- Holds the end of a hardened gear pin, Ø1.49 mm, in a plastic servo case. Three per servo, 90,000 a year.
- The pin is pushed in by hand at assembly, and must not wander.
- Seats: moulded blind holes in glass-filled nylon, 3.0 ±0.035 mm across, 2.1 mm deep in one part and 2.2 mm in the other.
- A steel gear turns on the pin in front of each seat, with its end face 2.35 to 2.4 mm from the seat's floor. It may rub there.
- Worst load: about 215 N sideways, at stall.
- The shop has no reamer or hone for a 1.5 mm hole.

Pressed straight into nylon, a 1.5 pin at 215 N would bear on a very narrow strip. The bush doubles the width. Free-cutting brass turns fast at 90,000 a year and runs well against steel.

Its length is 2.3, so it stands 0.1 to 0.2 out of either seat. The gear's end then rubs on brass and not on the moulding, and one length serves all three places.

The outside is knurled to 3.06 over the crests, for a press of 0.06 in a 3.0 seat. A knurl of 3.03 would be loose by 0.005 in a seat at the wide end of its band, 3.035. Once the case is shut the gear in front keeps the bush in, but two of the three seats face down as the cover goes on, and a loose bush drops out of them. At 3.06 the press is 0.025 in the widest seat and 0.095 in the tightest.

With no reamer or hone so small, the bore is broached to 1.50, after knurling. That leaves the pin 0.01 of play. Both ends are broken by 0.15, so bush and pin start easily.

The model, in build123d:

```python
"""Pin bush."""

from collections import namedtuple
from build123d import *

EDGE_R = 0.3
BREAK = 0.15
FINE_BREAK = 0.1
CLOSE_PLAY = 0.05
Teeth = namedtuple("Teeth", "module count shift addendum", defaults=[1.0])
STUB = 0.85  # the pinions' tips keep a land of half a module, and each mesh a contact ratio over 1.3
MOTOR_PINION, WHEEL_1 = Teeth(0.3, 10, 0.4, STUB), Teeth(0.3, 50, -0.4)
PINION_1, WHEEL_2 = Teeth(0.3, 11, 0.35, STUB), Teeth(0.3, 49, -0.35)
PINION_2, WHEEL_3 = Teeth(0.4, 10, 0.4, STUB), Teeth(0.4, 35, -0.4)
PINION_3 = Teeth(0.5, 11, 0.35, STUB)


def tip_d(teeth):
    return teeth.module * (teeth.count + 2 * (teeth.addendum + teeth.shift))


PIN_BORE = 1.5
BUSH_D = 3.06  # over the knurl's crests, which still grip a seat of 3.035
BUSH_L = 2.3
DECK_BUSH_Z = 20.9
SPIGOT_PRESS, BORE_CLOSURE = 0.03, 0.01
PINION_BORE = PIN_BORE + BORE_CLOSURE  # the pressed wheel closes the bore under its spigot, and the pin still runs free there
PINION_1_Z, PINION_1_L = DECK_BUSH_Z + BUSH_L + CLOSE_PLAY, 2.75
WHEEL_1_Z, WHEEL_1_T, WHEEL_1_BORE = 23.3, 0.9, 3.5 - SPIGOT_PRESS
PINION_2_Z, PINION_2_L = 27.35, 5.25
WHEEL_2_Z, WHEEL_2_T, WHEEL_2_BORE = 24.6, 1.3, 4.2
DRUM_D, DRUM_H, DRUM_CHAMFER = 10.6, 4.3, 0.8
DRUM_BORE, DRUM_DEPTH = 8.8, 2.9
PINION_3_Z, PINION_3_L = PINION_1_Z + PINION_1_L + CLOSE_PLAY, 6.6
THRUST_D, THRUST_H = 2.4, 0.3  # the third pinion stands on this hub, with its teeth above the second wheel
WHEEL_3_Z, WHEEL_3_T, WHEEL_3_BORE = 30.65, 1.9, 5.7
MOTOR_PINION_L = 2.4
MOTOR_PINION_BORE = 1.5


def half_section(points):
    """The face that is revolved about z, from (radius, height) corners."""
    with BuildSketch(Plane.XZ) as section:
        with BuildLine():
            Polyline(*points, close=True)
        make_face()
    return section.sketch


def ring_profile(bore, outer, length, edge=BREAK):
    """(radius, height) corners of a plain blank with broken edges."""
    inner, radius = bore / 2, outer / 2
    return [(inner + edge, 0), (radius - edge, 0), (radius, edge), (radius, length - edge), (radius - edge, length),
            (inner + edge, length), (inner, length - edge), (inner, edge)]


def pinion_profile(teeth, length, spigot, spigot_l, hub=0.0):
    """A pinion's blank, spigot down; hub is the height of a thrust hub beyond the teeth."""
    inner, seat, tip, end = PINION_BORE / 2, (spigot + SPIGOT_PRESS) / 2, tip_d(teeth) / 2, length - hub
    thrust = [(THRUST_D / 2 + hub, end), (THRUST_D / 2, length)] if hub else []
    return [(inner + FINE_BREAK, 0), (seat - BREAK, 0), (seat, BREAK), (seat, spigot_l), (tip, spigot_l), (tip, end - BREAK),
            (tip - BREAK, end), *thrust, (inner + FINE_BREAK, length), (inner, length - FINE_BREAK), (inner, FINE_BREAK)]


def drum_profile():
    inner, hollow, drum, tip = WHEEL_2_BORE / 2, DRUM_BORE / 2, DRUM_D / 2, tip_d(WHEEL_2) / 2
    return [(hollow + BREAK, 0), (tip - FINE_BREAK, 0), (tip, FINE_BREAK), (tip, WHEEL_2_T - FINE_BREAK), (tip - FINE_BREAK, WHEEL_2_T),
            (drum + EDGE_R, WHEEL_2_T), (drum, WHEEL_2_T + EDGE_R), (drum, DRUM_H - DRUM_CHAMFER), (drum - DRUM_CHAMFER, DRUM_H),
            (inner + BREAK, DRUM_H), (inner, DRUM_H - BREAK), (inner, DRUM_DEPTH), (hollow - EDGE_R, DRUM_DEPTH),
            (hollow, DRUM_DEPTH - EDGE_R), (hollow, BREAK)]


PROFILES = {
    "motor pinion": ring_profile(MOTOR_PINION_BORE, tip_d(MOTOR_PINION), MOTOR_PINION_L, FINE_BREAK),
    "first wheel": ring_profile(WHEEL_1_BORE, tip_d(WHEEL_1), WHEEL_1_T, FINE_BREAK),
    "first pinion": pinion_profile(PINION_1, PINION_1_L, WHEEL_1_BORE, WHEEL_1_Z + WHEEL_1_T - PINION_1_Z),
    "second wheel": drum_profile(),
    "second pinion": pinion_profile(PINION_2, PINION_2_L, WHEEL_2_BORE, WHEEL_2_Z + DRUM_H - PINION_2_Z),
    "third wheel": ring_profile(WHEEL_3_BORE, tip_d(WHEEL_3), WHEEL_3_T),
    "third pinion": pinion_profile(PINION_3, PINION_3_L, WHEEL_3_BORE, PINION_3_Z + PINION_3_L - WHEEL_3_Z, THRUST_H),
    "pin bush": ring_profile(PIN_BORE, BUSH_D, BUSH_L),
}

with BuildPart() as bush:
    revolve(half_section(PROFILES["pin bush"]), Axis.Z)

result = bush.part
```
